Users lift a filled sample rack out of the machine with one hand, by a handle on its outer edge. The rack weighs up to 1.8 kg, with its centre at radius 190 mm from the machine's column.

Heights count from the top plate's underside. Three plates share the outer radius 272: the top one, a middle one at −41 to −40, and the floor at −57 to −56. An M3 screw comes down through the top plate at radius 264 into a post whose top is at −5; the handle is clamped between. The nearest tube reaches radius 257.5.

Above, a moving probe carrier passes at +60. Below, the tray begins at −63. Stay within radius 305. Four fingers in a glove must fit, and the rack must not swing down when lifted. Wet, dilute acid; 1,200 handles a year.

One screw cannot stop a rack from tipping, so the handle needs a second point of contact. I bend 16 x 2.5 mm stainless bar into a closed loop. Both ends lie on each other and fill the 5 mm under the top plate, where one screw through both clamps them. From there one branch runs down past the middle plate, 0.2 mm from its edge, and there a lifted rack leans on it. The floor doesn't touch it, as the bar has begun to bend outward at that height.

The grip is an upright at radius 303, its outer face at 304.25. Inside the loop are 100 mm of height and 25 to 27 mm of depth, to be tested with gloves on. Four fingers of a large man are about 85 mm across and 20 mm thick, even without the glove. A grip at radius 294 in a loop 24 mm lower would leave them 76 mm of height and 16 to 18 mm of depth: 9 mm too low and 2 to 4 mm too shallow for the bare hand. The loop ends at +49, 11 mm below the probe carrier.

The rack's weight pulls 113 mm inward of the grip: 18 N x 113 mm = 2.0 N m. If a single section took all of it, 16.7 mm³ would see 122 MPa, about 0.6 of the yield of 304.

The part in FreeCAD (millimetres):

```python
"""Rack handle. A closed loop: both its ends are clamped between top plate and post, and a lifted rack leans on its lower upright.

x is the radius from the column's axis. z counts from the bench: the top plate's underside, the brief's zero, lies at z = 85.
"""

import math
import FreeCAD as App
import Part
from FreeCAD import Vector

CLEAR = {2.5: 2.9, 3: 3.4, 4: 4.5, 5: 5.5}  # clearance holes, ISO 273 medium
SHEET, BEND_R = 2, 2.5  # brackets and panels
FOOT_H = 6
BASE_T = 6
DECK = FOOT_H + BASE_T  # top of the base plate
TRAY_T = 10
TROUGH_DEPTH = 4
TRAY_TOP = DECK + TRAY_T
SEAT_DEPTH = 4
RACK_R = (81, 272)
RACK_T = 1
POST_L = 40
SPACER_L = 15
RACK_FOOT_L = 14
RACK_BASE = TRAY_TOP - TROUGH_DEPTH - SEAT_DEPTH
HANDLE_W, HANDLE_T, HANDLE_Z, HANDLE_SCREW_R, HANDLE_TAB, HANDLE_GAP = 16, 2.5, (30, 133), 264, 5, 0.2  # four gloved fingers go inside the loop
HANDLE_R = (RACK_R[1] + HANDLE_GAP + HANDLE_T / 2, RACK_R[1] + BEND_R + HANDLE_T / 2, 303)  # the lower, the upper and the outer upright


def rack_levels(plate):
    """The undersides of a rack's floor, middle and top plate."""
    floor = RACK_BASE + RACK_FOOT_L
    return floor, floor + plate + SPACER_L, floor + 2 * plate + SPACER_L + POST_L


RACK_TOP = rack_levels(RACK_T)[2]
HANDLE_SEAM = 0.02  # between the loop's two ends
HANDLE_TAB_Z = (RACK_TOP - 1.5 * HANDLE_T - HANDLE_SEAM, RACK_TOP - HANDLE_T / 2)
HANDLE_PATH = [(HANDLE_SCREW_R - HANDLE_TAB, HANDLE_TAB_Z[0]), (HANDLE_R[0], HANDLE_TAB_Z[0]), (HANDLE_R[0], HANDLE_Z[0]), (HANDLE_R[2], HANDLE_Z[0]),
               (HANDLE_R[2], HANDLE_Z[1]), (HANDLE_R[1], HANDLE_Z[1]), (HANDLE_R[1], HANDLE_TAB_Z[1]), (HANDLE_SCREW_R - HANDLE_TAB, HANDLE_TAB_Z[1])]


def bent(path, thickness=SHEET):
    """The section of a sheet whose middle follows path."""
    points = [Vector(x, 0, z) for x, z in path]
    runs = [(b - a).normalize() for a, b in zip(points, points[1:])]
    normals = [Vector(-d.z, 0, d.x) for d in runs]
    radius = BEND_R + thickness / 2
    sides = []
    for offset in (thickness / 2, -thickness / 2):
        side = []
        start = points[0] + normals[0] * offset
        for p, a, b, m, n in zip(points[1:-1], runs, runs[1:], normals, normals[1:]):
            half = a.getAngle(b) / 2
            reach = radius * math.tan(half)
            first = p - a * reach + m * offset
            middle = p + (b - a).normalize() * (radius / math.cos(half) - radius) + (m + n).normalize() * offset
            last = p + b * reach + n * offset
            side += [Part.LineSegment(start, first).toShape(), Part.Arc(first, middle, last).toShape()]
            start = last
        side.append(Part.LineSegment(start, points[-1] + normals[-1] * offset).toShape())
        sides.append(side)
    ends = [Part.LineSegment(p + n * (thickness / 2), p - n * (thickness / 2)).toShape()
            for p, n in ((points[0], normals[0]), (points[-1], normals[-1]))]
    return Part.Face(Part.Wire(sides[0] + [ends[1]] + sides[1][::-1] + [ends[0]]))


handle = bent(HANDLE_PATH, HANDLE_T).extrude(Vector(0, HANDLE_W, 0))
handle.translate(Vector(0, -HANDLE_W / 2, 0))
depth = 2 * HANDLE_T + HANDLE_SEAM
handle = handle.cut(Part.makeCylinder(CLEAR[3] / 2, depth, Vector(HANDLE_SCREW_R, 0, RACK_TOP - depth)))

result = handle
Part.show(result)
```
